A robot's forearm hangs on a hollow reducer, and this piece joins the two. Heights are from the reducer's output face, outward.
- Reducer output: Ø76, twelve M4 threads on Ø57, 8 mm deep. It stands 4 mm proud of the reducer's fixed housing, Ø90, which the piece must not touch.
- Forearm root: Ø130, with a centring bore Ø80 × 4, six holes for M6 on Ø104 and, midway between two of them, a hole for a Ø6 pin at radius 52.
- A fixed ring, bore Ø122, surrounds the joint and ends 27 mm up. The forearm must not touch it.
- A plastic cable tube, Ø25.9 with a 1 mm radius under its Ø46 collar, passes through the middle. It is held by two M3 screws on Ø37.
- A Ø4 gauge pin comes in through the ring, opposite the Ø6 pin and 22 mm up, to mark zero.
- Torque 98 N m peak; tilting moment up to about 490 N m.
- Keep it light. 1,500 a year.

The forearm's root is wider than the fixed ring's bore, so the joint has to lie beyond the ring's end. I make the piece 29 mm long between its two seats, which leaves a 2 mm gap. It is turned from 6061-T6 and anodised.

At the reducer it fits 2 mm over the Ø76 output and clamps through a 10 mm web with twelve M4 screws. The tilting moment puts 4 × 490 / (12 × 0.057) = 2.9 kN on the worst of them, which an M4 of high grade carries. A Ø68 recess gives access to their heads.

Outward a Ø86 neck widens to a Ø120 rim, 13 mm thick, which turns inside the ring with 1 mm to spare. The rim has the six M6 threads, the pin hole and, 22 mm up, the zero hole. A 3 mm spigot centres the forearm.

The web's 26 mm bore holds the cable tube. A 1 mm chamfer at its mouth clears the radius under the tube's collar.

The part in CadQuery (millimetres):

```python
"""J4 output flange."""

import cadquery as cq

PLAY = 0.04
PIN_TIGHT = 0.02
LEAD = 0.5
DOWEL_D = 6

# flange
D, THICK = 120, 29
NECK, STEP = 86, 16
SUNK, WEB, RECESS = 2, 10, 68
SPIGOT, SPIGOT_HIGH = 80 - PLAY, 3
TOP = THICK + SPIGOT_HIGH
BOLT_PCD, PIN = 104, 52

# gear and sleeve
FACE, GEAR_PCD = 76, 57
BORE, RELIEF, SLEEVE_PCD = 26, 1, 37
ZERO_Z = 43 - 21

outside = [
    (NECK, -SUNK),
    (NECK, STEP),
    (D, STEP),
    (D, THICK - LEAD),
    (D - 2 * LEAD, THICK),
    (SPIGOT, THICK),
    (SPIGOT, TOP - LEAD),
    (SPIGOT - 2 * LEAD, TOP),
]
inside = [
    (FACE + 2 * LEAD, -SUNK),
    (FACE, LEAD - SUNK),
    (FACE, 0),
    (BORE, 0),
    (BORE, WEB - RELIEF),
    (BORE + 2 * RELIEF, WEB),
    (RECESS, WEB),
    (RECESS, TOP),
]

flange = (
    cq.Workplane("XZ")
    .polyline([(d / 2, z) for d, z in outside + inside[::-1]])
    .close()
    .revolve(360, (0, 0, 0), (0, 1, 0))
)

web = cq.Workplane("XY", origin=(0, 0, WEB))
rim = cq.Workplane("XY", origin=(0, 0, THICK))
side = cq.Workplane("XZ", origin=(0, -D / 2, ZERO_Z))

# M4 clearance holes to the gear
flange = flange.cut(web.polarArray(GEAR_PCD / 2, 0, 360, 12).circle(4.5 / 2).extrude(-WEB))

# M3 threads for the sleeve: a blind thread is drilled three pitches deeper
sleeve = web.polarArray(SLEEVE_PCD / 2, 0, 360, 2)
flange = flange.cut(sleeve.circle(3 / 2).extrude(-7))
flange = flange.cut(
    web.polarArray(SLEEVE_PCD / 2, 0, 360, 2).circle(2.5 / 2).extrude(-(7 + 3 * 0.5))
)

# M6 threads and the dowel hole for the forearm
flange = flange.cut(rim.polarArray(BOLT_PCD / 2, 0, 360, 6).circle(6 / 2).extrude(STEP - THICK))
flange = flange.cut(rim.center(0, PIN).circle((DOWEL_D - PIN_TIGHT) / 2).extrude(STEP - THICK))

# zero pin: a blind reamed hole is drilled 2.5 deeper
flange = flange.cut(side.circle(4 / 2).extrude(-8))
flange = flange.cut(
    cq.Workplane("XZ", origin=(0, -D / 2, ZERO_Z)).circle(3.9 / 2).extrude(-(8 + 2.5))
)

result = flange
```
